The upright arm of a phone stand is hollow at the back, and the hollow must be closed so that the arm looks solid and feels smooth in the hand. Distances are from the stand's vertical axis, heights above the desk. The hollow is 13.6 mm wide, runs from 104.5 to 134.7, has 2 mm corners, and its floor lies 17.7 from the axis. Round it, the arm's back follows a cone whose radius falls from 24.0 at the lower end to 23.7 at the upper. On the centre line, at 111 and 129, stand two bosses that end 21.2 from the axis, with pilot holes for 1.7 mm tapping screws. Nothing loads the piece but a hand's grip, and nothing else lies in the hollow except a low rib between the bosses. 100,000 a year are needed.

With only a hand to resist, a thin curved lid is enough. It is moulded in ABS with a 1.2 mm wall, whose outside continues the arm's cone so that no step shows.

The outline is 13.3 x 29.9 mm with 1.85 mm corners. That leaves 0.15 mm all round, enough for it to drop in without filing and small enough to look like a seam.

The screw heads must not stand out under the fingers. Each sits in a pocket 4.2 mm wide, on a seat 22.1 mm from the axis, which puts the top of the head about 0.3 mm or more under the surface. The pockets' outsides reach down as round bosses and land on the arm's own bosses, so that tightening a screw presses boss on boss and doesn't bend the thin wall. The mould parts halfway through the curved wall, and needs no slides.

The part in OpenSCAD (millimetres):

```openscad
// Arm cover.

$fn = 96;

SLOPE = 0.01;  // draft of long walls, 1:100
HEAD_ROOM = 4.4;
SMALL_CLEAR = 2;
BODY_D = 50;
BODY_Z = 8.3;
// hollow in the arm's back
CHANNEL_W = 13.6;
CHANNEL_Y = 17.7;
CHANNEL_Z = [104.5, 134.7];
ARM_SCREW_Z = [111, 129];
ARM_SCREW_Y = 22.1;
COVER_T = 1.2;

// Outer radius of the body at height z.
function skin(z) = BODY_D / 2 - (z - BODY_Z) * SLOPE;

module rounded_rectangle(w, h, r) {
    offset(r = r) square([w - 2 * r, h - 2 * r], center = true);
}

// A boss or a core pin with draft, from y = root to y = tip: d across at its tip, wider at its root.
module peg(root, tip, z, d) {
    length = root - tip;
    translate([0, root, z])
        rotate([90, 0, 0])
            cylinder(h = length, r1 = d / 2 + length * SLOPE, r2 = d / 2);
}

// A straight hole from y = mouth to y = end.
module drill(mouth, end, z, d) {
    translate([0, mouth, z])
        rotate([90, 0, 0])
            cylinder(h = mouth - end, d = d);
}

// The outer layer of the body's cone, wall thick.
module cone_shell(z0, z1, wall) {
    rotate_extrude($fn = 360)
        polygon([
            [skin(z0) - wall, z0],
            [skin(z0), z0],
            [skin(z1), z1],
            [skin(z1) - wall, z1]
        ]);
}

low = CHANNEL_Z[0];
high = CHANNEL_Z[1];

difference() {
    union() {
        intersection() {
            translate([0, BODY_D / 2, (low + high) / 2])
                rotate([90, 0, 0])
                    linear_extrude(height = BODY_D / 2 - CHANNEL_Y)
                        rounded_rectangle(CHANNEL_W - 0.3, high - low - 0.3, 1.85);
            cone_shell(low - 1, high + 1, COVER_T);
        }
        for (z = ARM_SCREW_Z)
            peg(ARM_SCREW_Y + 1, ARM_SCREW_Y - 0.9, z, HEAD_ROOM + 1.8);
    }
    for (z = ARM_SCREW_Z) {
        peg(BODY_D / 2, ARM_SCREW_Y, z, HEAD_ROOM - 0.2);
        drill(BODY_D / 2, CHANNEL_Y, z, SMALL_CLEAR);
    }
}
```
